Each plastic propeller blade of a drone swings on a steel bolt so that it can be folded by hand. The blade's eye needs a hard lining, around which the blade is moulded.

- Eye: 27 mm outside, 11 mm thick; the lining is flush with both faces.
- Bolt: 6 mm ground shoulder.
- A spring presses on the lining's upper face through a sleeve about 10 mm across, with 147 N. A washer 22 mm across lies below.
- Pull of the blade at full speed: 3.3 kN, square to the bolt.
- It must not creep out of the plastic.
- Blades are balanced in sets, so weight must repeat.
- Wet, outdoors. 1,800 a year.

On a bare 6 mm bolt the plastic would carry 3,300 / (6 × 11) = 50 MPa and creep. An 18.2 mm bush brings that down to about 17 MPa. Going larger would thin the ring of plastic around it: 4.4 mm is left on each side, which sees 3,300 / (2 × 4.4 × 11) = 34 MPa.

The 50 MPa now falls on the bush's own bore, which 7075-T6 takes easily at a third of the weight of steel.

A groove 3 mm wide and 0.3 mm deep round the middle fills with plastic and locks the bush along its axis. The bore is reamed to 6.05 mm, for a free but close swing, and has a light chamfer at its mouth. Turning from bar gives round, repeatable parts at this volume. They are tumbled and anodised before they go into the mould.

CAD program (CadQuery, mm):

```python
"""Blade bush."""

import cadquery as cq

ROOT_T = 11
ROOT_BUSH = (18.2, 6.05)
BUSH_GROOVE = (17.6, 3)


def bush_outside():
    (d, _), (groove, width) = ROOT_BUSH, BUSH_GROOVE
    return [(d, ROOT_T / 2), (d, width / 2), (groove, width / 2), (groove, -width / 2), (d, -width / 2), (d, -ROOT_T / 2)]


profile = [(0, ROOT_T / 2), *bush_outside(), (0, -ROOT_T / 2)]

bush = (
    cq.Workplane("XZ")
    .polyline([(d / 2, z) for d, z in profile])
    .close()
    .revolve(360, (0, 0, 0), (0, 1, 0))
    .faces(">Z")
    .workplane(origin=(0, 0, ROOT_T / 2))
    .cskHole(ROOT_BUSH[1], ROOT_BUSH[1] + 0.8, 90)
)

result = bush
```
